The core of a switch handle carries the hand's force from a plastic grip to the shaft, through a swing of 90 degrees. The shaft ends in a key of 14 x 12 mm with 1.5 mm corners, 3.7 mm high, its long side along the handle, in front of a 19.9 mm shoulder; an M6 screw with an 18 mm washer must clamp the piece there. A wave spring of 27 mm diameter bears on the inner face. Two grip halves close round it and are riveted through it at 61 and 120 mm from the shaft, each with a round boss of about 6 mm that takes the side force; their hollow is 4 mm high and at least 13.1 mm wide, leaves room for a disc of up to 43 mm round the shaft, and ends about 140 mm from the shaft. The worst load is 150 N across the handle at 120 mm, or 18 N m. Indoors, 30,000 a year.

A flat part under bending in its own plane is cheapest as a blanking. I use C45, 4 mm thick: just more than the key's height, so the screw clamps the lever.

- The arm is 12.6 mm wide and ends at 139 mm. Where it leaves the disc, the load has 102 mm of leverage: 150 x 102 / 106 mm³ = 145 MPa. At the first rivet hole it is about 95 MPa.
- A 38 mm disc surrounds the key hole and gives the wave spring a full seat. The 18 mm washer only just covers the hole's corners.
- The hole is 14.1 x 12.1 mm, broached for a close fit with rounded corners. At 18 N m the key presses near its corners with up to 1.6 kN on each long side. The lever is therefore hardened and tempered, so that the hole doesn't wear loose.
- Two 6.2 mm holes take the grip's bosses. Zinc plating protects the steel.

CAD program (CadQuery, mm):

```python
"""Lever."""

import cadquery as cq

FIT = 0.1
KEY_R = 1.5
DISC_D = 38
RIVETS = (61, 120)
RIVET_BOSS = 6.2
LEVER_W = 12.6
LEVER_T = 4
LEVER_L = 139
LEVER_KEY = (14, 12)


def oblong(size, play=0):
    """A drive key that can't be fitted a quarter turn out, so that the handle tells the truth."""
    return (
        cq.Workplane("XY")
        .rect(size[0] + play, size[1] + play)
        .extrude(LEVER_T)
        .edges("|Z")
        .fillet(KEY_R + play / 2)
    )


def lever_outline():
    arm = cq.Workplane("XY").box(LEVER_L, LEVER_W, LEVER_T, centered=(False, True, False))
    return (
        cq.Workplane("XY")
        .circle(DISC_D / 2)
        .extrude(LEVER_T)
        .union(arm)
        .edges("|Z")
        .fillet(3)
    )


rivet_holes = (
    cq.Workplane("XY")
    .pushPoints([(r, 0) for r in RIVETS])
    .circle(RIVET_BOSS / 2)
    .extrude(LEVER_T)
)

result = lever_outline().cut(oblong(LEVER_KEY, FIT)).cut(rivet_holes)
```
